Please draw the removable top of a wire feeder, 400 a year. It keeps shop dust out and covers mains parts, so it may come off only with a tool. Millimetres: x from the case's middle, y from the front, z from the shelf.

It lies on the chassis at z = 399, from the upper edge of the sloping front at y = 99.4 to the rear wall's outer face at y = 560. Under it are rails from x = -102 to -78 and from 96 to 120, and a wall's flange from -14 to 23.5. M4 screws go into the rails at x = -89 and 105, y = 155, 331 and 507. The chassis is earthed, and the lid must be too: a serrated lock washer, DIN 6798 A, 4.3 x 8, lies under each of these screws' heads.

A carrying handle stands on it at x = 0. Its M6 screws come from below, through the wall's flange, at y = 252 and 410, and lift 400 N. The right cover's outer face is at x = 121 and its upper edge at z = 387.7. On the left a door swings out; its outer face is at x = -120, its upper edge at z = 396.

The handle's 400 N need not pass through this sheet. It is only clamped between handle and flange, with 6.6 mm holes for the screws. What remains is a lid, and its widest free strip, from x = 23.5 to 96, is 72.5 mm. For that 1 mm DC01 is enough.

I cut it by laser, fold one edge and powder-coat it. The fold is a lip on the right, 12 mm deep, with its outer face at x = 121. It ends 0.3 mm above the side cover and flush with it, so the upper joint on the mains side is covered.

On the left the sheet stays flat and runs 18 mm past the rail, out to the door's face. It roofs the door's upper edge with 3 mm to spare, and a lip there would stop the door from swinging. The two corners of this free edge have a 3 mm radius.

Six 4.5 mm holes leave the M4 screws 0.25 mm a side. The powder would insulate the lid from the chassis, so the washers' teeth must bite through it to bare steel; from there the screws lead to the earthed rails, whose threads have to stay free of powder. Plain washers won't do here.

CAD program (OpenSCAD, mm):

```openscad
// Top.

$fn = 96;

// clearance holes
CLEAR_4 = 4.5;
CLEAR_6 = 6.6;
CASE_W = 240;
CASE_L = 560;
CASE_H = 400;
SKIN = 1.0;  // red covers
KNEE_Z = 240;  // the front leans back above the knee
SLOPE = 32;
HALF = CASE_W / 2;
DECK_Z = CASE_H - SKIN;
SLOPE_L = (DECK_Z - KNEE_Z) / cos(SLOPE);
BROW_Y = SLOPE_L * sin(SLOPE);
TOP_LIP = 12;
TOP_SCREWS = [for (x = [-89, 105], y = [155, 331, 507]) [x, y]];
HANDLE_Y = 331;
HANDLE_BOLTS = 158;
CORNER = 3;
eps = 0.01;

// Points of an arc about c, from angle a0 to a1.
function arc(c, r, a0, a1, n = 24) =
    [for (i = [0:n]) let (a = a0 + (a1 - a0) * i / n) c + r * [cos(a), sin(a)]];

// The deck and its right-hand lip, seen from the front.
module sheet_profile() {
    bend = [HALF - SKIN, CASE_H - 2 * SKIN];
    polygon(concat(
        [[-HALF, DECK_Z], [-HALF, CASE_H]],
        arc(bend, 2 * SKIN, 90, 0),
        [[HALF + SKIN, CASE_H - TOP_LIP], [HALF, CASE_H - TOP_LIP]],
        arc(bend, SKIN, 0, 90)
    ));
}

// What rounding takes off a corner at the origin, with the sheet in +x +y.
module corner_cut(r) {
    translate([0, 0, DECK_Z - eps])
        linear_extrude(SKIN + 2 * eps)
            difference() {
                translate([-eps, -eps]) square(r + eps);
                translate([r, r]) circle(r);
            }
}

module hole(d) {
    translate([0, 0, DECK_Z - eps])
        cylinder(d = d, h = SKIN + 2 * eps);
}

difference() {
    translate([0, CASE_L, 0])
        rotate([90, 0, 0])
            linear_extrude(CASE_L - BROW_Y)
                sheet_profile();

    translate([-HALF, BROW_Y, 0]) corner_cut(CORNER);
    translate([-HALF, CASE_L, 0]) mirror([0, 1, 0]) corner_cut(CORNER);

    for (p = TOP_SCREWS)
        translate(p) hole(CLEAR_4);
    for (side = [-1, 1])
        translate([0, HANDLE_Y + side * HANDLE_BOLTS / 2, 0]) hole(CLEAR_6);
}
```
